The drive axle of a small truck rocks sideways so that both tyres stay on the floor. Design the pivot it rocks on.

- Two steel cheeks, each 15 mm thick with a 20 mm hole, chamfered 0.5 mm at both faces, hold the pivot at both ends. They are 150 mm apart inside. Welding may leave the outside width up to 1.5 mm over or under.
- The axle block hangs between them on two lined bushes of 20 mm bore, with centres 107.5 mm apart. It rocks 3 degrees each way.
- Load: 3.8 kN upward, shared by the bushes. Braking adds 1 kN along the pivot, acting at the floor 115 mm below it.
- The block is raised between the cheeks first, and the pivot then goes in from one end. Fitters must be able to take it out again.
- The carrier turns inside the frame: stay within 105 mm of its centre at each end.
- Dusty floor, no greasing, 300 a year.

Since it has to go in from one end, the pivot is a plain headed pin with a circlip. The head is 26 mm across and 3 mm high. The circlip's groove lies 182 mm from the head: 180 mm over the cheeks plus 2 mm for a shim, picked to take up the weld's error. The pin reaches 95 mm from the centre at its longer end.

Braking tips the block, so one bush carries about 3 kN and the other 0.8 kN. The cheek at the loaded end then reacts with 2.6 kN, 28.75 mm from the bush's centre. That is 75 N m on 781 mm³, or 96 MPa in a 19.96 mm pin.

42CrMo4 carries this easily. I choose it because the surface can be hardened and ground to run in dry bushes in dust. The pin is turned first, with a 0.5 mm radius under the head.

The part in FreeCAD (millimetres):

```python
"""Beam: the pivot pin. Its head bears on z = 0, 90 mm from the carrier's centre, and its shank runs towards -z."""

import math

import FreeCAD as App
import Part
from FreeCAD import Vector

FRAME_T = 15
PIN_D = 20
PIN_PLAY = 0.04
LEAD = 0.5
ROOT = 0.5
PIN_HEAD, PIN_END, CLIP_20 = (26, 3), 3, (19, 1.2, 2.6, 4)  # DIN 471: groove, thickness, width, lug
CLIP_SLOT, CLIP_GAP = 1.3, 0.1  # width of the groove; end float
SHIM = 2  # DIN 988, under a pin's circlip: picked from 0.5 to 4 to take up what plate, weld and coat leave
CHEEK_X = 75

grip = 2 * (CHEEK_X + FRAME_T) + SHIM  # from a pin's head to its circlip

(head, high), r, groove, end = PIN_HEAD, (PIN_D - PIN_PLAY) / 2, CLIP_20[0] / 2, -grip - PIN_END
z0, z1 = -grip - CLIP_GAP, -grip - CLIP_GAP - CLIP_SLOT

# Half section (radius, z), from the root fillet down the shank and round to the head
profile = [
    (r, -ROOT), (r, z0), (groove, z0), (groove, z1), (r, z1), (r, end + LEAD), (r - LEAD, end), (0, end),
    (0, high), (head / 2, high), (head / 2, 0), (r + ROOT, 0),
]
points = [Vector(x, 0, z) for x, z in profile]
mid = ROOT * (1 - math.sqrt(0.5))
root = Part.Arc(points[-1], Vector(r + mid, 0, -mid), points[0]).toShape()
section = Part.Face(Part.Wire(Part.makePolygon(points).Edges + [root]))
pin = section.revolve(Vector(0, 0, 0), Vector(0, 0, 1), 360)

result = pin
Part.show(result)
```
